Half of a laced forearm socket for a child, this piece covers the back of the arm and joins it to the wrist; 60 a year, each washed often and worn against sweat. Measure from its wrist face, on the wrist's axis. The padded arm is 34 mm wide and 43 mm deep near its end, and 55 by 60 mm at 144 mm. A 22 mm spigot and three M3 screws on a 31 mm circle pull on the wrist end with 220 N, against a 38 mm nut plate inside. The lower half swings on a 2.5 x 14 mm pin, 16 mm up and 22 mm below the axis, with a 6 mm knuckle; its 1.2 mm lips slide inside this piece's long edges. A lace dial, 28 mm across with an M3 screw and two 3 mm pegs 18 mm apart, sits 58 mm up, 111° inboard of this piece's middle line. A lace guide on two 3.7 mm pegs, 18 mm apart, sits at 127 mm, 70° inboard, and an oval 16 x 19 mm lace button, on one 7.7 mm peg, at 112 mm on top.

The shape follows one child's arm, so it is printed from PA12 powder, standing on its wrist end, and tumbled smooth so that it washes clean. The wall is 2.5 mm.

The wrist end stays a closed cup, with a 3 mm end wall. At the nut plate's edge, 220 N shears it with 220 / (π × 38 × 3) = 0.6 MPa. Beyond the cup the shell is open below, 12 mm under the axis, and the inside of its long edges is bevelled so the lower half's lips find their way in.

About half of the dial hangs below that edge, so an ear of the shell reaches down to carry it on a flat, round saddle with a 4 mm hole for a threaded insert. The button lies in a recess 1 mm deep.

Two outer knuckles, drilled in line, hold the hinge pin. Hexagonal vents, 5.5 mm across, let sweat out, and the elbow rim dips to a notch between two lobes.

The part in CadQuery (millimetres):

```python
"""Upper shell. Z runs up the arm on the wrist's axis, with the wrist face at Z = 22; X points to the shell's middle line, and Y outboard."""

import math
import cadquery as cq

GAP = 0.3  # between printed pieces that move
SOCKET_Z = 22
RECEIVER_SPIGOT_D = 22
WRIST_SCREW_R = 15.5
WRIST_SCREW_ANGLE = 60
END_WALL = 3
M3_CLEAR = 3.4
INSERT_D = 4
SOCKET_ROLL = 30
SOCKET_STEP = 18
SOCKET_ROWS = [  # from the axis to the back, the underside, the inboard and the outboard side, at even steps from the wrist
    (22.5, 22.5, 22.5, 22.5),
    (23, 25.5, 23, 24.5),
    (24.5, 26.5, 25, 25),
    (26.5, 27, 27, 26.5),
    (28.5, 27.5, 28.5, 28),
    (30.5, 28.5, 30, 30.5),
    (32, 30, 32.5, 33.5),
    (33, 31, 34.5, 33),
    (33.5, 31.5, 36, 33.5),
    (33, 31.5, 34, 34),
    (31, 31, 30, 33),
]
SOCKET_WALL = 2.5
RIM_INBOARD = [(-40, 184), (-24, 184), (-12, 185.5), (4, 184.5), (18, 180.5), (22.5, 177.5)]  # across and along the arm: the rim's two lobes meet in a notch
RIM_OUTBOARD = [RIM_INBOARD[-1], (26, 180.5), (30, 183), (40, 187)]
SPLIT_X, CUP_Z = -12, 38  # where the two shells part
EAR_Y = -27.5
EAR = (12.5, 16)
EDGE_LEAD = 1.3
LEAD_L = 3
HINGE_X = -22
HINGE_R = 2.7
HINGE_W = 6
HINGE_PIN_D = 2.5
HINGE_PIN_L = 14
VENT_AF, VENT_TWIST, VENT_LEAST = 5.5, 9, 3
VENT_ROW, VENT_COLUMN = (8.5, -1.3), (-3.1, 8.4)  # steps of the honeycomb, along the arm and round it
VENT_FIELDS = [  # one cell's centre, and the edge of the field, along the arm and in degrees
    ((42, -24), [(38.5, -25), (39, 8), (44, 14), (51, 12), (54, 2), (56, -45), (53, -68), (44, -72), (40, -55)]),
    ((81.5, -15), [(73, 28), (71.5, 10), (76, -35), (80, -56), (131, -59), (132, -48), (127, -29), (118, -17), (117, 10), (115, 28), (110, 46), (102, 49), (80, 35)]),
    ((154, -4), [(149, -20), (152, -36), (157, -44), (164, -36), (168, -22), (168, 3), (164, 27), (155, 42), (147, 44), (137, 51), (131, 48), (132, 39), (143, 35), (150, 21), (151, 5)]),
]
GUIDE_Z = 149
GUIDE_ANGLE = -70
GUIDE_PEGS = 18
BUTTON_Z = 134
BUTTON_ANGLE = 3
BUTTON_L = 16
BUTTON_W = 19
BUTTON_SUNK = 1
PEG_D = 4
REEL_Z, REEL_ANGLE, REEL_TILT, REEL_SEAT = 80, -111, 5, 2.5
HOUSING_D = 25.4
REEL_PEG_D, REEL_PEG_L, REEL_PEG_R = 3, 2, 9  # keep the housing from turning


def polar(r, angle):
    return r * math.cos(math.radians(angle)), r * math.sin(math.radians(angle))


def radial(angle, z, r=0):
    """A plane that looks outward at that angle, with its X along the axis."""
    return cq.Plane(origin=(*polar(r, angle), z), xDir=(0, 0, 1), normal=(*polar(1, angle), 0))


SOCKET_ZS = [SOCKET_Z + k * SOCKET_STEP for k in range(len(SOCKET_ROWS))]
SOCKET_LEVELS = range(SOCKET_Z, SOCKET_ZS[-1] + 1, SOCKET_STEP // 2)
SOCKET_LINES = [
    cq.Edge.makeSpline([cq.Vector(r, 0, z) for r, z in zip(column, SOCKET_ZS)], parameters=SOCKET_ZS)
    for column in zip(*SOCKET_ROWS)
]


def socket_oval(z, outward=0.0):
    """The socket's section, grown outward or shrunk: its centre's X and Y, half its depth and half its width."""
    level = min(max(z, SOCKET_Z), SOCKET_ZS[-1])
    back, under, inboard, outboard = [line.positionAt(level, mode="parameter").x for line in SOCKET_LINES]
    return (back - under) / 2, (outboard - inboard) / 2, (back + under) / 2 + outward, (inboard + outboard) / 2 + outward


def socket_r(z, angle):
    """From the axis to the socket's outside."""
    x, y, deep, wide = socket_oval(z)
    along, across = polar(1, angle)
    ray, centre = cq.Vector(along / deep, across / wide, 0), cq.Vector(x / deep, y / wide, 0)
    middle = centre.dot(ray.normalized())
    return (middle + math.sqrt(1 + middle ** 2 - centre.Length ** 2)) / ray.Length


REEL_SEAT_PLACE = (
    cq.Location((0, 0, 0), (0, 0, 1), REEL_ANGLE)
    * cq.Location((socket_r(REEL_Z, REEL_ANGLE) + REEL_SEAT, 0, REEL_Z))
    * cq.Location((0, 0, 0), (0, 1, 0), 90 + REEL_TILT)
)


def forearm(outward=0.0):
    """The socket's outside as a solid, grown outward or shrunk: round at the wrist, widening behind it and oval over the muscles."""
    sections = []
    for z in SOCKET_LEVELS:
        x, y, deep, wide = socket_oval(z, outward)
        points = [cq.Vector(x + deep * u, y + wide * v, z) for u, v in (polar(1, 180 + angle) for angle in range(0, 360, 30))]
        oval = cq.Edge.makeSpline(points, periodic=True, parameters=list(range(len(points) + 1)))
        sections.append(cq.Wire.assembleEdges([oval]))
    return cq.Workplane(obj=cq.Solid.makeLoft(sections))


def beyond_rim():
    """What lies past the notched rim at the elbow."""
    return (
        cq.Workplane("YZ")
        .spline(RIM_INBOARD)
        .spline(RIM_OUTBOARD)
        .lineTo(RIM_OUTBOARD[-1][0], 210)
        .lineTo(RIM_INBOARD[0][0], 210)
        .close()
        .extrude(40, both=True)
    )


def clipped(shape, cell):
    """The part of a polygon that lies within a convex, anticlockwise cell."""
    for (ax, ay), (bx, by) in zip(cell, cell[1:] + cell[:1]):
        inside = [(bx - ax) * (y - ay) - (by - ay) * (x - ax) for x, y in shape]
        kept = []
        for p, q, dp, dq in zip(shape, shape[1:] + shape[:1], inside, inside[1:] + inside[:1]):
            if dp >= 0:
                kept.append(p)
            if dp * dq < 0:
                kept.append(tuple(u + (v - u) * dp / (dp - dq) for u, v in zip(p, q)))
        shape = kept
    return shape


def vents():
    """The honeycomb's holes, each from just outside the shell inward; cells are cut off at the edge of their field."""
    cell = [polar(VENT_AF / math.sqrt(3), 30 + VENT_TWIST + 60 * k) for k in range(6)]
    holes = []
    for (z0, angle0), edge in VENT_FIELDS:
        for row in range(-4, 8):
            for column in range(-4, 7):
                z = z0 + row * VENT_ROW[0] + column * VENT_COLUMN[0]
                around = socket_r(z0, angle0) * math.radians(angle0) + row * VENT_ROW[1] + column * VENT_COLUMN[1]
                angle = math.degrees(around / socket_r(z, angle0))
                r = socket_r(z, angle)
                hole = clipped([(a - z, r * math.radians(angle - b)) for a, b in edge], cell)
                area = abs(sum(p[0] * q[1] - p[1] * q[0] for p, q in zip(hole, hole[1:] + hole[:1]))) / 2
                if area > VENT_LEAST:
                    prism = cq.Workplane(radial(angle, z, r + 1)).polyline(hole).close().extrude(-(SOCKET_WALL + 2.5))
                    holes.append(prism.val())
    return cq.Compound.makeCompound(holes)


def upper_room():
    """The room for the arm, behind the end wall."""
    wrist_end = cq.Workplane("XY").box(100, 100, SOCKET_Z + END_WALL, centered=(True, True, False))
    return forearm(-SOCKET_WALL).cut(wrist_end)


def edge_y(z, way):
    """The Y of the upper shell's long edge on that side."""
    x, y, deep, wide = socket_oval(z, -SOCKET_WALL)
    return y + way * wide * math.sqrt(1 - ((SPLIT_X - x) / deep) ** 2)


def lead_in(way):
    """A strip along the seam on that side, through corners given by X and how far outside the edge."""
    corners = [(SPLIT_X - 1, -1), (SPLIT_X - 1, EDGE_LEAD + GAP), (SPLIT_X + LEAD_L, GAP), (SPLIT_X + LEAD_L, -1)]
    sections = [
        cq.Wire.makePolygon([cq.Vector(x, edge_y(z, way) + way * out, z) for x, out in corners], close=True)
        for z in SOCKET_LEVELS[2:]
    ]
    return cq.Workplane(obj=cq.Solid.makeLoft(sections))


def upper_opening():
    """What the upper shell leaves open for the lower one, with the lead-ins of its edges."""
    ear = cq.Workplane("YZ", origin=(0, EAR_Y, REEL_Z)).ellipse(*EAR).extrude(55, both=True)
    return (
        cq.Workplane("XZ")
        .polyline([(SPLIT_X, CUP_Z), (SPLIT_X, 210), (-50, 210), (-50, CUP_Z)])
        .close()
        .extrude(40, both=True)
        .union(lead_in(-1))
        .union(lead_in(1))
        .cut(ear)
    )


def make_upper_shell():
    reel_seat = cq.Plane(REEL_SEAT_PLACE)
    shell = (
        forearm()
        .union(cq.Workplane(reel_seat).circle(HOUSING_D / 2).extrude(-(REEL_SEAT + 7)))
        .cut(upper_opening())
        .cut(upper_room())
    )

    # Outer knuckles of the hinge
    knuckles = (
        cq.Workplane("XZ", origin=(HINGE_X, 0, CUP_Z))
        .moveTo(-1, -2 * HINGE_R)
        .lineTo(0, -2 * HINGE_R)
        .lineTo(*polar(HINGE_R, -30))
        .threePointArc((0, HINGE_R), (-1, -math.sqrt(HINGE_R ** 2 - 1)))
        .close()
        .extrude(HINGE_PIN_L / 2, both=True)
    )
    between = (
        cq.Workplane("XZ", origin=(HINGE_X - HINGE_R, 0, CUP_Z))
        .slot2D(2 * HINGE_R + 2 * (HINGE_R + 2 * GAP), 2 * (HINGE_R + 2 * GAP))
        .extrude(HINGE_W / 2 + GAP, both=True)
    )
    drill_r = (HINGE_PIN_D + 1) / 2
    point = drill_r / math.tan(math.radians(59))
    drilled = (
        cq.Workplane("XY", origin=(HINGE_X, 0, CUP_Z))
        .polyline([
            (0, 1.5 * HINGE_PIN_L + 1),
            (drill_r, 1.5 * HINGE_PIN_L + 1),
            (drill_r, HINGE_PIN_L / 2),
            (0, HINGE_PIN_L / 2 - point),
        ])
        .close()
        .revolve(360, (0, 0, 0), (0, 1, 0))
    )
    pin = cq.Workplane("XZ", origin=(HINGE_X, 0, CUP_Z)).circle(HINGE_PIN_D / 2).extrude(HINGE_PIN_L + 2, both=True)
    shell = shell.union(knuckles).cut(between).cut(drilled).cut(pin)

    shell = shell.cut(beyond_rim()).cut(vents())

    # End wall: the receiver's spigot and screws
    shell = shell.cut(
        cq.Workplane("XY", origin=(0, 0, SOCKET_Z))
        .circle((RECEIVER_SPIGOT_D + GAP) / 2)
        .polarArray(WRIST_SCREW_R, WRIST_SCREW_ANGLE - SOCKET_ROLL, 360, 3)
        .circle(M3_CLEAR / 2)
        .extrude(END_WALL)
    )

    # Seats of the reel's insert and pegs, the lace guide and the lace button
    reel_bore = cq.Workplane(reel_seat).circle(INSERT_D / 2).extrude(-8)
    reel_pegs = (
        cq.Workplane(reel_seat)
        .pushPoints([(0, -REEL_PEG_R), (0, REEL_PEG_R)])
        .circle((REEL_PEG_D + GAP) / 2)
        .extrude(-(REEL_PEG_L + GAP))
    )
    guide_pegs = (
        cq.Workplane(radial(GUIDE_ANGLE, GUIDE_Z, 25))
        .pushPoints([(-GUIDE_PEGS / 2, 0), (GUIDE_PEGS / 2, 0)])
        .circle(PEG_D / 2)
        .extrude(12)
    )
    button_peg = cq.Workplane(radial(BUTTON_ANGLE, BUTTON_Z, 25)).circle(PEG_D).extrude(12)
    button = (
        cq.Workplane(radial(BUTTON_ANGLE, BUTTON_Z))
        .ellipse((BUTTON_L + GAP) / 2, (BUTTON_W + GAP) / 2)
        .extrude(45)
        .cut(forearm(-BUTTON_SUNK))
    )
    return shell.cut(reel_bore).cut(reel_pegs).cut(guide_pegs).cut(button_peg).cut(button)


result = make_upper_shell()
```
